The last reducer of the arm stands bare in front of the wrist. Give it a housing that also helps to clamp it, and that carries the zero mark for the tool flange.

Use the front face of the reducer's flange as zero, forward positive. That flange is 60 mm across and 4 mm thick, with six M3 clearance holes on a 53.5 mm circle; matching threads, 8 mm deep, are in the wrist behind. At the joint's zero, the tool flange's dowel hole stands midway between two of these threads. The wrist's neck is 69 mm across. The reducer's body, 45 mm across, reaches 18 mm forward. The tool flange's 44 mm collar turns between 18.5 and 23 mm, and the gun's plate turns from 26 mm on.

The joint's peak torque is 23 N m. Every gram here loads the wrist motors. Overspray and thinner reach the outside. Annual need: 300.

A ring of this size weighs about 0.14 kg in aluminium and 0.4 kg in steel, so it is 6061, turned and painted.

Outside it continues the wrist's 69 mm neck. The 45.5 mm bore clears the reducer's body, and leaves 0.75 mm round the turning collar, a narrow way in for overspray. It ends at 24 mm: past the collar, and 2 mm short of the gun's plate. At the back, a skirt with a 60.1 mm bore reaches 3.5 mm over the reducer's flange. It centres the ring and stays 0.5 mm off the wrist, so the clamp force goes through the reducer. The skirt's bore, the face on the reducer's flange and the screws' seats are masked for painting: a coat of 0.05 mm would fill the skirt's play, and creep under the clamp force.

Six M3 screws hold ring and reducer together. The peak torque asks 23/0.0268 = 860 N of friction from all six. Their heads sink 4 mm into notches that open to the rim, which leaves a 24 mm grip, long enough to keep its tension. A groove 1 mm deep across the front face is the zero mark.

CAD program (CadQuery, mm):

```python
"""Nose ring."""

import cadquery as cq

LEAD_IN = 0.5  # chamfer of every bore and spigot
MARK_DEPTH = 1  # V grooves that line up across each joint at its zero
CLEAR = {3: 3.4, 4: 4.5, 5: 5.5, 6: 6.6, 8: 9, 10: 11}

# UNIT_14: a closed strain wave unit with crossed roller output bearing
UNIT_OD = 60  # flange
UNIT_FLANGE = 4
UNIT_PCD = 53.5
UNIT_SCREWS = 6
UNIT_THREAD = 3
UNIT_BODY = 45

NOSE_D, NOSE_END = 69, 75
J6_SEAT_X = 47

NOSE_LENGTH = NOSE_END - J6_SEAT_X - UNIT_FLANGE
NOSE_BOTTOM = 0.5 - UNIT_FLANGE
HEAD_D, HEAD_DEPTH = 6, 4

# ring with the flange's recess below and the body's bore above
nose = (
    cq.Workplane("XY", origin=(0, 0, NOSE_BOTTOM))
    .circle(NOSE_D / 2)
    .circle((UNIT_BODY + 0.5) / 2)
    .extrude(NOSE_LENGTH - NOSE_BOTTOM)
)
recess = (
    cq.Workplane("XY", origin=(0, 0, NOSE_BOTTOM))
    .circle((UNIT_OD + 0.1) / 2)
    .extrude(-NOSE_BOTTOM)
)
nose = nose.cut(recess)
nose = nose.faces("<Z or >Z").edges().chamfer(LEAD_IN)
nose = nose.edges(cq.selectors.RadiusNthSelector(0)).edges("<Z").chamfer(LEAD_IN)

screw_holes = (
    cq.Workplane("XY")
    .polarArray(UNIT_PCD / 2, 0, 360, UNIT_SCREWS)
    .circle(CLEAR[UNIT_THREAD] / 2)
    .extrude(NOSE_LENGTH)
)

# each screw's head lies open to the rim
notch_start, notch_end = UNIT_PCD / 2, NOSE_D / 2 + 2
notches = (
    cq.Workplane("XY", origin=(0, 0, NOSE_LENGTH - HEAD_DEPTH))
    .polarArray((notch_start + notch_end) / 2, 0, 360, UNIT_SCREWS)
    .slot2D(notch_end - notch_start + HEAD_D, HEAD_D)
    .extrude(HEAD_DEPTH)
)

# the flange's dowel hole lines up with it
mark_start, mark_end = UNIT_BODY / 2 - 1, NOSE_D / 2 + 1
mark = (
    cq.Workplane("XZ", origin=(0, mark_start, NOSE_LENGTH))
    .polyline([
        (-0.02, -MARK_DEPTH),
        (0.02, -MARK_DEPTH),
        (2 * MARK_DEPTH + 0.02, MARK_DEPTH),
        (-2 * MARK_DEPTH - 0.02, MARK_DEPTH),
    ])
    .close()
    .extrude(mark_start - mark_end)
)

result = nose.cut(screw_holes).cut(notches).cut(mark)
```
